- Job: centre of a road wheel in a rubber-tracked carrier; it turns on a fixed axle.
- Datum: the wheel's middle, on its axis.
- Two dished wheel halves of 3 mm steel sheet join it on the outside, 28 to 31 mm to each side of the middle. Their bores follow the hub.
- Bearings: two 6204 (20 x 47 x 14). A spacer 76 mm long, with a 38 mm collar, lies between their inner rings.
- Seals: 30 x 47 x 7, one outside each bearing.
- Plates stand 73 mm to each side of the middle.
- Track horns pass 49 mm from the axis.
- Load: 1.5 kN radial, and up to 4.5 kN when one wheel takes a kerb. Turning adds side thrust.
- It runs in mud and water.
- 1,800 a year.

Thick S235 tube welds well to the wheel halves and leaves little to turn away. The hub is 56 mm across and 124 long, 11 mm clear of each plate and 21 mm of the horns.

The bore is 40 mm in the middle, which lets the spacer's collar centre itself, and 47 mm less 0.02 at both ends for a press fit. Bearing and seal share each end seat. The seats are bored after welding, because the heat would pull a finished seat out of round. The welds lie over the 8 mm wall of the middle bore, not over the seats.

Only one bearing is located, by a shoulder and a circlip in a 49.5 mm groove; it takes the side thrust. The other seat is 1 mm deeper than the spacer asks, so this bearing meets the spacer first and isn't forced against the hub.

The part in CadQuery (millimetres):

```python
"""Wheel hub."""

import cadquery as cq

PLATE_X = 229
PLATE_T = 8
LINK_X = 383
AXLE_SPAN = LINK_X - PLATE_X - PLATE_T
HUB_D, HUB_L, HUB_BORE = 56, 124, 40
SHORT_SPACER = 21
BEARINGS = {6001: (12, 28, 8), 6202: (15, 35, 11), 6203: (17, 40, 12), 6204: (20, 47, 14), 6206: (30, 62, 16)}
WHEEL_BEARING, GRIP = BEARINGS[6204], 0.02  # GRIP comes off a bore that a ring or dowel is pressed into (N7)
HUB_SPACER = AXLE_SPAN - 2 * (SHORT_SPACER + WHEEL_BEARING[2])
BORE_CLIP = (49.5, 1.85)  # groove to DIN 472
SEAT_ROOM = 1


def clip_groove(spacer):
    return (
        cq.Workplane("XY", origin=(0, 0, -spacer / 2 - WHEEL_BEARING[2]))
        .circle(BORE_CLIP[0] / 2)
        .extrude(-BORE_CLIP[1])
    )


def make_wheel_hub():
    seat_d = WHEEL_BEARING[1] - GRIP
    seat_depth = (HUB_L - HUB_SPACER) / 2
    hub = (
        cq.Workplane("XY")
        .cylinder(HUB_L, HUB_D / 2)
        .faces("<Z or >Z")
        .chamfer(0.5)
        .faces(">Z")
        .workplane()
        .hole(HUB_BORE)
        # bearing seats
        .faces("<Z")
        .workplane()
        .hole(seat_d, seat_depth)
        .faces(">Z")
        .workplane()
        .hole(seat_d, seat_depth + SEAT_ROOM)
    )
    # shoulders, then the mouths of the bore
    hub = hub.edges(cq.selectors.RadiusNthSelector(0)).chamfer(0.8)
    hub = hub.faces("<Z or >Z").edges(cq.selectors.RadiusNthSelector(0)).chamfer(0.8)
    return hub.cut(clip_groove(HUB_SPACER))


result = make_wheel_hub()
```
